It turns a crank pin's circling into the stroke of a small cutting blade, at up to 3,450 a minute. Datum: spindle axis on the moving blade's back; strokes run in y, z points away from the blade.

- Crank pin: 3 mm in diameter, 1.5 mm off the axis, its tip at z 1.1. The crank's face is at z 6.2.
- Moving blade: 1.3 mm thick, with a slot 3.12 x 20.12 mm along y, and 3.2 mm holes at (0, -16) and (-4, 16).
- Fixed blade in front of it: a guide groove 3.12 mm wide, 1.3 mm deep and 26 mm long. The face round the groove is relieved by 0.25 mm, so only the lower 1.05 mm of its depth has walls.
- Two spring legs of 1.2 mm wire press with 8 N each at (-9, ±13), their undersides at z 2.5. They must not rub.
- Force along the stroke: 15 N running, 280 N in a jam at mid-stroke. The blade meets it at its teeth, at about x -18.5.
- Oiled, with some lint. 1,000 a year plus spares.

Sliding on steel at this speed calls for a light, slippery material, so I choose acetal. Moulding forms all the small features at once, and spares make the tool worthwhile.

A yoke 5.8 mm high holds the cross slot, 8 mm long and 3.12 mm wide. The pin has 1 mm to spare at each end, and the yoke's top clears the crank by 0.4 mm. The round pin bears on the slot's flat wall along a line 3.9 mm long, clear of the chamfers on slot and pin. In a jam, 280 N widens the line to about 0.41 mm (Hertz, acetal at 2,800 MPa), and 280 / (0.41 x 3.9) is 175 MPa. That dents the wall by some 0.01 mm, which is little beside the slot's play of 0.12 mm. At the running 15 N it is about 40 MPa, and leaves no dent.

Below, a rib of 3 x 26 mm passes through the blade and 1.4 mm into the groove, so one feature drives and guides. Alone, its end would see 280 / (3 x 1.3) = 72 MPa in a jam. Two 3 mm pegs in the blade's holes touch 0.04 mm later and bring the average to about 27 MPa. Their stagger also stops the blade going on the wrong way round.

The rib's work as a guide in a jam sets its size. At mid-stroke the pin pushes 1.5 mm to one side of the axis, at worst the side away from the teeth, so the force at the teeth twists the rib in the groove with 280 x (18.5 + 1.5) = 5,600 N mm. A rib to suit the blades in the brief, 20 mm long and 1.1 mm into the groove, would have straight flanks 17 mm long that bear over 0.85 mm of depth, so each half would take 5,600 / 8.5 = 659 N. Even spread evenly, that is 659 / (8.5 x 0.85) = 91 MPa, and acetal yields at about 65 MPa. The flanks of the 26 mm rib are 23 mm long and bear over 1.15 mm, so each half takes 5,600 / 11.5 = 487 N, or 487 / (11.5 x 1.15) = 37 MPa. If the pressure rises steadily from the rib's middle to its ends, it peaks at 1.5 times that, 55 MPa, which is still below yield.

This rib doesn't fit the blades in the brief, so both must change with it. I ask the moving blade's designer for a slot 26.12 mm long, which leaves 1.34 mm of steel beside the hole at (0, -16). I ask the fixed blade's designer for a groove 32 mm long and 1.6 mm deep. The rib then stays 1.5 mm from the groove's ends at full stroke, and 0.2 mm off its floor.

The spring's legs lie in 1.4 mm grooves and swing with the part.

The part in build123d (millimetres):

```python
"""Follower. The crank pin runs in its cross slot; its rib drives the moving blade and slides in the fixed one.

The spring's legs lie in its two seats and swing with it, so that they don't rub."""

from build123d import *

UP = (0, 0, 1)
ON = (Align.CENTER, Align.CENTER, Align.MIN)
CUT = Mode.SUBTRACT


def row(count, pitch, middle=0):
    return [middle + (k - (count - 1) / 2) * pitch for k in range(count)]


MOVING_T = 1.3
GUIDE_W = 3
GUIDE_L = 26  # a jam twists the rib in its groove, and would crush a rib of 20; the moving blade's slot is to suit
GUIDE_PLAY = 0.12
GROOVE_DEPTH = 1.6  # as asked of the fixed blade's designer
PEGS = [(0, -16), (-4, 16)]
FOLLOWER_X, FOLLOWER_L, FOLLOWER_T = (-11, 7), 37, 2
YOKE_L, YOKE_W, YOKE_H, YOKE_SLOT, YOKE_DEPTH, YOKE_LEAD = 13, 8, 5.8, 8, 5, 0.5
SEATS, SEAT_SIZE, SEAT_GROOVE, SEAT_FLOOR = [(-9, y) for y in row(2, 26)], (3, 4.4, 1.7), 1.4, 0.5  # for the spring's legs
PIN_D = 3


def outline(points, plane=Plane.XY):
    """A closed outline through (x, y) or (x, y, corner radius)."""
    with BuildSketch(plane) as sketch:
        with BuildLine():
            Polyline(*[p[:2] for p in points], close=True)
        make_face()
        for x, y, radius in (p for p in points if len(p) == 3 and p[2]):
            fillet(sketch.vertices().sort_by_distance((x, y, 0))[0], radius)
    return sketch.sketch


def level(z):
    return Plane.XY.offset(z)


def at_z(points, z):
    return [(*p, z) for p in points]


def bay(x0, x1, width, r, plane=Plane.XY):
    """The plate's outline between two x, with round corners."""
    return outline([(x0, -width / 2, r), (x1, -width / 2, r), (x1, width / 2, r), (x0, width / 2, r)], plane)


with BuildPart() as follower:
    extrude(bay(*FOLLOWER_X, FOLLOWER_L, 2), FOLLOWER_T, dir=UP)
    with BuildSketch(level(FOLLOWER_T)):
        SlotOverall(YOKE_L, YOKE_W)
    extrude(amount=YOKE_H - FOLLOWER_T, taper=1)
    with BuildSketch(level(YOKE_H)):
        SlotOverall(YOKE_SLOT, PIN_D + GUIDE_PLAY)
    extrude(amount=-YOKE_DEPTH, mode=CUT)
    chamfer(follower.faces().sort_by(Axis.Z)[-1].inner_wires()[0].edges(), YOKE_LEAD)
    with Locations(*at_z(SEATS, FOLLOWER_T)):
        Box(*SEAT_SIZE, align=ON)
    with Locations(*at_z(SEATS, FOLLOWER_T + SEAT_FLOOR)):
        Box(SEAT_SIZE[0], SEAT_GROOVE, SEAT_SIZE[2], align=ON, mode=CUT)
    with BuildSketch():
        SlotOverall(GUIDE_L, GUIDE_W, rotation=90)
    extrude(amount=-(MOVING_T + GROOVE_DEPTH - 0.2))
    with BuildSketch():
        with Locations(*PEGS):
            Circle(GUIDE_W / 2)
    extrude(amount=0.2 - MOVING_T)

result = follower.part
```
